The video transmitter's mount has a rail along each side, and a cable tie must pass between the mount and the floor plate. It needs at least 1.5 mm. Please design what goes under the rails: 4,000 a year, two to an aircraft.

Datum is the middle of the bay. The right rail covers x = 7.8 to 18 and y = -18.8 to 20.1, waisted to x = 14.2 between y = -8.8 and 9.2. The left rail is its mirror image.

M2 x 8 screws at (±10, ±10) come up through the 2.5 mm floor and your piece, and need 3 mm of thread in the rail. Builders may also pass M2 screws at (±12.75, ±12.75) and M3 at (±15.25, ±15.25). The only load is the clamping of these screws.

The thickness is boxed in. The tie asks for 1.5 mm. The screws allow 8 - 2.5 - 3 = 2.5 mm. I take 2 mm, which leaves 3.5 mm of thread in the rail.

The outline is that of the rail, so the rail is supported over its full length and nothing sticks out into the bay. Six holes pass the three sizes of board: 2.2 mm for the M2 screws and 3.2 mm for the M3.

It is a flat piece with straight holes, so turning it over makes the left one, and there is only one part to stock. I print it flat in PETG, solid, because a hollow filling would give way under the screws.

CAD program (build123d, mm):

```python
"""Transmitter spacer. Turned over for the other side."""

from build123d import *

OUTSIDE_R = 1
INSIDE_R = 1.1
M3_CLEAR = 3.2
M2_CLEAR = 2.2
STACK, SMALL_STACK, VIDEO_STACK = 30.5, 20, 25.5  # the standard squares of controller and video boards
RAIL_X, SPACER_T = 7.8, 2
RAIL = [(RAIL_X, 14), (11.5, 18.1), (15.1, 20.1), (18, 19.4), (18, 11.8), (14.2, 9.2), (14.2, -8.8), (18, -12.4), (17.7, -18.4), (14, -18.8), (RAIL_X, -12.6)]


def pair(x, y):
    return [(x, y), (-x, y)]


def four(x, y, centre=0):
    return [*pair(x, centre + y), *pair(x, centre - y)]


def square(side, centre=0):
    return four(side / 2, side / 2, centre)


def outline(points, outside=0, inside=0, on=Plane.XY):
    """A polygon with rounded outside and inside corners; a third number is that corner's own radius."""
    flat = [Vector(*p[:2]) for p in points]
    ring = list(zip(flat[-1:] + flat[:-1], flat, flat[1:] + flat[:1]))
    hand = sum(a.cross(b).Z for a, b, _ in ring)
    radii = [p[2] if len(p) > 2 else outside if (b - a).cross(c - b).Z * hand > 0 else inside for p, (a, b, c) in zip(points, ring)]
    with BuildSketch() as shape:
        Polygon(*(flat if hand > 0 else flat[::-1]), align=None)
        for radius in sorted(set(radii) - {0}):
            fillet([shape.vertices().sort_by_distance(p)[0] for p, r in zip(flat, radii) if r == radius], radius)
    return on * shape.sketch


def drill(places, diameter):
    with BuildSketch() as holes:
        with Locations(*places):
            Circle(diameter / 2)
    return holes.sketch


def video_holes(centre=0):
    return [*square(VIDEO_STACK, centre), *square(SMALL_STACK, centre)]


with BuildPart() as part:
    extrude(outline(RAIL, OUTSIDE_R / 2, INSIDE_R), SPACER_T)
    extrude(drill(square(STACK), M3_CLEAR), SPACER_T, mode=Mode.SUBTRACT)
    extrude(drill(video_holes(), M2_CLEAR), SPACER_T, mode=Mode.SUBTRACT)

result = part.part
```
